- Carries four fuse disconnectors and two cable looms behind a battery cabinet's bulkhead. One piece must serve left and right: 1,200 a year.
- Datum: x outward from the centre line, y from the bulkhead's rear face, z from the deck it stands on.
- Disconnectors, 53 mm wide and 96 high, sit on DIN rails 50 mm long. The rails' seat is x 48.5; centres are at y 28.5, z 86, 278, 470 and 662. Each rail has two M4 screws, 16 mm either side of centre.
- Looms run upright behind the disconnectors, at x 88 and x 106. Releasable ties hold them 54 mm above and below each disconnector's centre.
- A plate for copper bars joins the rear at y 57, z 602.5 to 738.5, out to x 70.
- Joints: the wall is welded to the bulkhead and the deck, and the bar plate to the wall.
- Side panel: x 123.8.
- Load: 0.24 kg for each disconnector, and a hand's pull of about 30 N.
- Indoors, silent, no fan.

The loads are small; what counts is holding many things in place with one piece. A channel suits: its front flange lies on the bulkhead, its web takes the rails, and its rear flange takes the bar plate. It is 57 mm wide outside and 54 inside, so a disconnector has 0.5 mm at each side.

The rear flange grows into four tabs reaching x 110, each 122 mm high. Slots of 6 x 3 mm sit 54 mm above and below centre, 3 mm clear of the disconnector's ends. The inner loom is tied through two slots, the outer one through a slot and round the tab's edge.

At 748 mm long, all holes are symmetrical about mid-height. Turned upside down, the same piece fits the other side.

It is 1.5 mm DC01, punched and bent. It is zinc-plated only after welding, together with bulkhead, deck and bar plate, as zinc burns off at a weld and gives off fumes. The rail screws go into drawn collars: (1.5 + 1.3) / 0.7 = 4 turns of M4. The flange with the tabs is bent last.

The part in FreeCAD (millimetres):

```python
"""Duct wall. Channel behind the bulkhead, with four disconnectors between its flanges; the looms run up its tabs. The left one stands on its head.

The origin lies on the rails' seat, at mid-width and mid-height: x 48.5, y 28.5, z 374 from the brief's datum.
TIER_ZS, LOOM_TIE_ZS, DUCT_TOP and DUCT_Z count from the floor, 95 below the deck's top face.
"""

import FreeCAD as App
import Part
from FreeCAD import Vector

BODY_BOTTOM = 93
FRAME_T = 1.5
DECK_T = 2
COLLAR_H = 1.3  # drawn and tapped collars
DECK_Z = BODY_BOTTOM + DECK_T
TIER_COUNT, TIER_PITCH = 4, 192
TIER_ZS = [DECK_Z + k * TIER_PITCH for k in range(TIER_COUNT)]
TIE_SLOT = (6, 3)
DUCT_X, DUCT_D, DUCT_FLANGE = 48.5, 57, 16.5  # the walls' outer faces, their width and flanges
STRING_RISE = 86
STRING_RAIL_FIX = 16
DUCT_TOP = TIER_ZS[-1] + 2 * STRING_RISE
DUCT_Z = (DECK_Z + DUCT_TOP) / 2
LOOM_TAB_X, LOOM_TAB_H, LOOM_TIE_PITCH = 110, 122, 108  # a tab behind each disconnector; the looms are tied to it above and below the disconnector
LOOM_XS = (88, 106)
LOOM_BRIDGE = 10
RIGHT = Vector(1, 0, 0)
SIDES = (-1, 1)


def span(size, middle=0):
    return middle - size / 2, middle + size / 2


LOOM_TIE_ZS = [z + rise for z in TIER_ZS for rise in span(LOOM_TIE_PITCH, STRING_RISE)]


def block(xs, ys, zs):
    (x0, x1), (y0, y1), (z0, z1) = xs, ys, zs
    return Part.makeBox(x1 - x0, y1 - y0, z1 - z0, Vector(x0, y0, z0))


def rounded_block(x0, width, radius):
    """A block as high as the duct, from x0 to the flanges' ends, with its two upright edges at x0 rounded."""
    body = block((x0, DUCT_FLANGE), span(width), span(DUCT_TOP - DECK_Z))
    edges = [e for e in body.Edges if abs(e.CenterOfMass.x - x0) < 1e-6 and abs(e.CenterOfMass.z) < 1e-6]
    return body.makeFillet(radius, edges)


def tie_slot(x, y, z):
    """An upright slot through the sheet whose back face lies at y."""
    length, width = TIE_SLOT
    r, h = width / 2, (length - width) / 2
    a, b = Vector(x - r, y, z - h), Vector(x + r, y, z - h)
    c, d = Vector(x + r, y, z + h), Vector(x - r, y, z + h)
    wire = Part.Wire([
        Part.Arc(a, Vector(x, y, z - length / 2), b).toShape(),
        Part.LineSegment(b, c).toShape(),
        Part.Arc(c, Vector(x, y, z + length / 2), d).toShape(),
        Part.LineSegment(d, a).toShape(),
    ])
    return Part.Face(wire).extrude(Vector(0, -FRAME_T, 0))


y, levels = DUCT_D / 2, [z + STRING_RISE - DUCT_Z for z in TIER_ZS]

wall = rounded_block(-FRAME_T, DUCT_D, 2 * FRAME_T).cut(rounded_block(0, DUCT_D - 2 * FRAME_T, FRAME_T))
tabs = [block((DUCT_FLANGE, LOOM_TAB_X - DUCT_X), (y - FRAME_T, y), span(LOOM_TAB_H, z)) for z in levels]
slots = [
    tie_slot(x - DUCT_X, y, z - DUCT_Z)
    for x in (*span(LOOM_BRIDGE, LOOM_XS[0]), LOOM_XS[1] - LOOM_BRIDGE / 2)
    for z in LOOM_TIE_ZS
]

# Tapped collars, drawn towards the cabinet's centre line, away from the rails
tap_d = 4
collar_ends = [Vector(-FRAME_T - COLLAR_H, s * STRING_RAIL_FIX, z) for z in levels for s in SIDES]
collars = [Part.makeCylinder((tap_d + FRAME_T) / 2, COLLAR_H, p, RIGHT) for p in collar_ends]
holes = [Part.makeCylinder(tap_d / 2, FRAME_T + COLLAR_H, p, RIGHT) for p in collar_ends]

wall = wall.multiFuse(tabs + collars).removeSplitter()
result = wall.cut(slots + holes)
Part.show(result)
```
